Cover for the underside of a measuring head; it keeps dust out and carries a cable's socket. Datum: centre of the underside of the head's base plate, z up.

The base plate is 405.6 x 295.6 x 10 mm, with M4 threads in its long edges at x ±63 and ±190, z 5. A mounting block, 240 x 156 mm with 6 mm corners, passes down from its middle to a carriage 30 mm below. Another part of the head begins at z 26 at one end, so stay below that.

An M16 cable socket goes at (180, 104) and needs at least 11 mm behind the sheet. Beside it a small cable chain ends on two M4 screws at (42, 96) and (42, 112); it pulls with a few newtons only.

The pan is fitted last, from below, before the head is set on the block, and must later drop clear of the plate without disturbing the block. The carriage is no larger than the block in plan, but it runs on a beam 80 mm wide, which lies along x with its top at z -60 and stops the pan there. It is seen by visitors. 40 a year.

Nothing here carries load beyond a cable chain, so this is a folded sheet cover: 5052-H32, 2 mm thick, which bends at an inside radius of 2 mm without cracking. It is laser cut, folded, sealed at its corners and painted white.

The tray is 410 x 300 mm outside. Inside it is 406 x 296, so it slips over the base plate with 0.2 mm at each side. Its floor lies 15 mm below the plate, which leaves 13 mm behind the sheet for the socket. The walls are 40 mm high and end at z 25, just under the part above. Folding leaves each corner of the floor with a relief 5 mm square and a 0.2 mm seam above it, which would let dust in and show, so all four are filled with seam sealer before painting. Tape behind the relief backs the sealer, and the seam is wiped flush inside, where the plate has only 0.2 mm of room.

The middle is cut out to 241 x 157 mm, half a millimetre clear of the mounting block all round, so the pan drops straight down. It can go 45 mm before it meets the beam, and its walls are clear of the plate after 25 mm.

Eight M4 screws go through the long walls into the plate's edges. The short walls have none. A 16.3 mm hole takes the socket, and two 4.5 mm holes take the chain's end.

The model, in CadQuery:

```python
"""Pan. The underside of the head's base plate lies at z = 100 here."""

import cadquery as cq

CLEARANCE = {3: 3.4, 4: 4.5, 5: 5.5, 6: 6.6, 8: 9}
CAR_W = 156
CAR_FACE = 70
UPPER_X = 245
HEAD_L = 410
HEAD_W = 300
COVER_T = 2
PAN_Z = 85
PAN_TOP = 125
INNER_W = HEAD_W - 2 * COVER_T - 0.4
MOUNT_L = 240
MOUNT_H = 30
PLATE_T = 10
CHASSIS_Z = CAR_FACE + MOUNT_H
PAN_SCREWS_X = (-190, -63, 63, 190)
ENTRY_X = 180

SMALL_CHAIN_PITCH, SMALL_CHAIN_AFTER = 32, 12
SMALL_CHAIN_Y, SMALL_TURN_X = -104, -135
END_SCREW_X, END_SCREW_Y = 38, 8
SMALL_MOVING_X = SMALL_TURN_X + SMALL_CHAIN_AFTER * SMALL_CHAIN_PITCH


def bent(plane, width, length, t):
    """A sheet bent up at both sides, with an inside radius of one thickness."""
    w, bend = width / 2, PAN_Z + 2 * t
    return (
        cq.Workplane(plane)
        .moveTo(-w, PAN_TOP)
        .lineTo(-w, bend)
        .tangentArcPoint((-w + 2 * t, PAN_Z), relative=False)
        .lineTo(w - 2 * t, PAN_Z)
        .tangentArcPoint((w, bend), relative=False)
        .lineTo(w, PAN_TOP)
        .lineTo(w - t, PAN_TOP)
        .lineTo(w - t, bend)
        .tangentArcPoint((w - 2 * t, PAN_Z + t), relative=False)
        .lineTo(-w + 2 * t, PAN_Z + t)
        .tangentArcPoint((-w + t, bend), relative=False)
        .lineTo(-w + t, PAN_TOP)
        .close()
        .extrude(length / 2, both=True)
    )


ENTRY = (ENTRY_X, -SMALL_CHAIN_Y)
PAN_ROW = [(x, CHASSIS_Z + PLATE_T / 2) for x in PAN_SCREWS_X]
PAN_CHAIN_SCREWS = [(SMALL_MOVING_X + END_SCREW_X - UPPER_X, ENTRY[1] + y) for y in (-END_SCREW_Y, END_SCREW_Y)]

t, x, y = COVER_T, (HEAD_L - COVER_T) / 2, (HEAD_W - COVER_T) / 2
floor = cq.Workplane("XY", origin=(0, 0, PAN_Z))
walls = cq.Workplane("XY", origin=(0, 0, PAN_Z + 3 * t))
wall_h = PAN_TOP - PAN_Z - 3 * t

# The corner seams and reliefs are filled with seam sealer before painting, flush inside
pan = (
    bent("YZ", HEAD_W, HEAD_L - 5 * t, t)
    .union(bent("XZ", HEAD_L, HEAD_W - 5 * t, t))
    .union(walls.pushPoints([(0, -y), (0, y)]).rect(HEAD_L, t).extrude(wall_h))
    .union(walls.pushPoints([(-x, 0), (x, 0)]).rect(t, INNER_W).extrude(wall_h))
)

# Openings in the floor
pan = (
    pan.cut(floor.rect(MOUNT_L + 1, CAR_W + 1).extrude(t).edges("|Z").fillet(6.5))
    .cut(floor.pushPoints([ENTRY]).circle(8.15).extrude(t))
    .cut(floor.pushPoints(PAN_CHAIN_SCREWS).circle(CLEARANCE[4] / 2).extrude(t))
)

# Through both long walls
pan = pan.cut(cq.Workplane("XZ").pushPoints(PAN_ROW).circle(CLEARANCE[4] / 2).extrude(HEAD_W, both=True))

result = pan
```
